Above the circuit boards of a small quadcopter, a deck has to carry the radios and hold two antenna jacks against turning while antennas are screwed on by hand. Measured from the aircraft's centre, y to the rear and z up from the tops of four 6.4 mm posts, the posts have M2 inserts at x = ±17.5, y = -48 and 40.5; a 17 g, 6 W video transmitter, 33 mm square, has M2x8 screws through 4.5 mm ears on a 25.5 mm square centred at y = 5, and needs air beneath it; an 18 x 11 mm receiver is taped down at y = -45.5. The jacks (1/4-36 thread, 8 mm hexagon 2 mm thick) have the backs of their hexagons at (±14.3, -27.4, 5) and point along (±13.2, 24.4, 21.5), their antennas starting 7 mm further on with a 2 mm nut before them; cables rise between boards and radios, and the room is 45 mm wide, from y = -55 to 50. We build 200 a year.

Two slanted jack seats on a flat deck would take several set-ups to mill, and 200 a year do not pay for a mould. Powder-printed PA12 makes them in one piece.

- **Plate:** 42 x 96 mm and 2 mm thick, with a 1.6 mm deep rib under each long edge to stiffen it between the posts.
- **Transmitter:** four bosses lift it 1.5 mm off the plate, over a 16 x 24 mm slot, so air reaches its underside. They hold 4 mm inserts, of which the M2x8 screws use 3.5 mm.
- **Jacks:** each has a slanted lug with a six-sided pocket that stops the jack from turning. The pocket takes the 2 mm hexagon and leaves 2.5 mm of nylon under the nut. The nut then ends 6.5 mm along the axis, 0.5 mm short of the antenna.
- **Cables:** two more openings on the centre line let leads up, and save weight.

The model, in CadQuery:

```python
"""Top plate. Closes the board bay, and carries the radios and the jacks of the two control antennas.

The tops of the posts lie at z = 73 here, so every z is 73 mm more than in the brief; x and y are the same.
"""

import math

import cadquery as cq

WALL = 2
CLEAR = {2: 2.4, 3: 3.4}
INSERT_LENGTH, INSERT_HOLE_DEPTH = 4, 5
BOSS = {2: 6.4, 3: 8}
LEAD_IN = 0.4
PLAY = 0.3  # round what lies in a printed pocket
RIB = 1.6
PLATE_T, PLATE_HALF, PLATE_FROM, PLATE_TO = 2, 21, -52, 44
PLATE_SEAT_Z = 73
PLATE_Z = PLATE_SEAT_Z + PLATE_T
PLATE_SCREWS = [(x, y) for y in (-48, 40.5) for x in (-17.5, 17.5)]
PLATE_SLOTS = [(0, -33, 24, 11), (0, -22, 15, 19), (0, 5, 16, 24), (0, 31, 26, 14)]  # x, y, width, length
VTX_Y = 5
VTX_LIFT = 1.5
VTX_HOLES = [(x * 25.5 / 2, y * 25.5 / 2) for y in (-1, 1) for x in (-1, 1)]
STUB_FROM, STUB_TO = cq.Vector(14.3, -27.4, 78), cq.Vector(27.5, -3, 99.5)
SMA_D = 6.35
SMA_HEX = 8
SMA_HEX_T = 2
SMA_TO = 11.5
SMA_LUG_D = 13
SMA_LUG_TO = 4.5


def flipped(point, side):
    """The point on the left (1) or right (-1) side."""
    return cq.Vector(side * point.x, point.y, point.z)


def aimed(start, end, side):
    """A plane at start whose z runs to end and whose x is level, on that side."""
    axis = flipped(end - start, side)
    return cq.Plane(origin=flipped(start, side), xDir=cq.Vector(0, 0, 1).cross(axis), normal=axis)


def insert_hole(d, depth=INSERT_HOLE_DEPTH):
    """The hole for a heat-set insert, from z = 0 down, with its lead-in."""
    r = (d + 1) / 2
    return (
        cq.Workplane("XZ")
        .polyline([(0, 0), (r + LEAD_IN, 0), (r, -LEAD_IN), (r, -depth), (0, -depth)])
        .close()
        .revolve(360, (0, 0, 0), (0, 1, 0))
    )


def rounded_plate(x, y, width, length, radius):
    """A block as thick as the plate, on its seat, with rounded corners."""
    return (
        cq.Workplane("XY", origin=(x, y, PLATE_SEAT_Z))
        .rect(width, length)
        .extrude(PLATE_T)
        .edges("|Z")
        .fillet(radius)
    )


VTX_SCREWS = [(x, y + VTX_Y) for x, y in VTX_HOLES]
VTX_Z = PLATE_Z + VTX_LIFT

plate = rounded_plate(0, (PLATE_FROM + PLATE_TO) / 2, 2 * PLATE_HALF, PLATE_TO - PLATE_FROM, 4)
for x, y, width, length in PLATE_SLOTS:
    plate = plate.cut(rounded_plate(x, y, width, length, 3))
seat_plane = cq.Workplane("XY", origin=(0, 0, PLATE_SEAT_Z))
plate = plate.cut(seat_plane.pushPoints(PLATE_SCREWS).circle(CLEAR[2] / 2).extrude(PLATE_T))

# a rib under each edge, between the posts
front, rear = PLATE_SCREWS[0][1], PLATE_SCREWS[-1][1]
plate = plate.union(
    cq.Workplane("XY", origin=(0, 0, PLATE_SEAT_Z))
    .pushPoints([(side * (PLATE_HALF - WALL / 2), (front + rear) / 2) for side in (1, -1)])
    .rect(WALL, rear - front - BOSS[2] - 1)
    .extrude(-RIB)
)

plate = plate.union(
    cq.Workplane("XY", origin=(0, 0, VTX_Z))
    .pushPoints(VTX_SCREWS)
    .circle(BOSS[2] / 2)
    .extrude(-(INSERT_LENGTH + 0.5))
)
for x, y in VTX_SCREWS:
    plate = plate.cut(insert_hole(2).translate((x, y, VTX_Z)))

above = cq.Workplane("XY", origin=(0, 0, PLATE_Z - 1)).box(200, 200, 100, centered=(True, True, False))
for side in (1, -1):  # a lug for each antenna jack; its six-sided pocket stops the jack from turning
    seat = aimed(STUB_FROM, STUB_TO, side)
    web = (
        cq.Workplane(seat)
        .polyline([(-SMA_LUG_D / 2, 0), (-1, -SMA_LUG_D), (1, -SMA_LUG_D), (SMA_LUG_D / 2, 0)])
        .close()
        .extrude(SMA_LUG_TO)
    )
    lug = cq.Workplane(seat).circle(SMA_LUG_D / 2).extrude(SMA_LUG_TO).union(web).intersect(above)
    pocket = (
        cq.Workplane(seat)
        .workplane(offset=SMA_HEX_T)
        .polygon(6, (SMA_HEX + 2 * PLAY) / math.cos(math.pi / 6))
        .extrude(-24)
    )
    bore = cq.Workplane(seat).circle((SMA_D + PLAY) / 2).extrude(SMA_TO)
    plate = plate.union(lug).cut(pocket).cut(bore)

result = plate
```
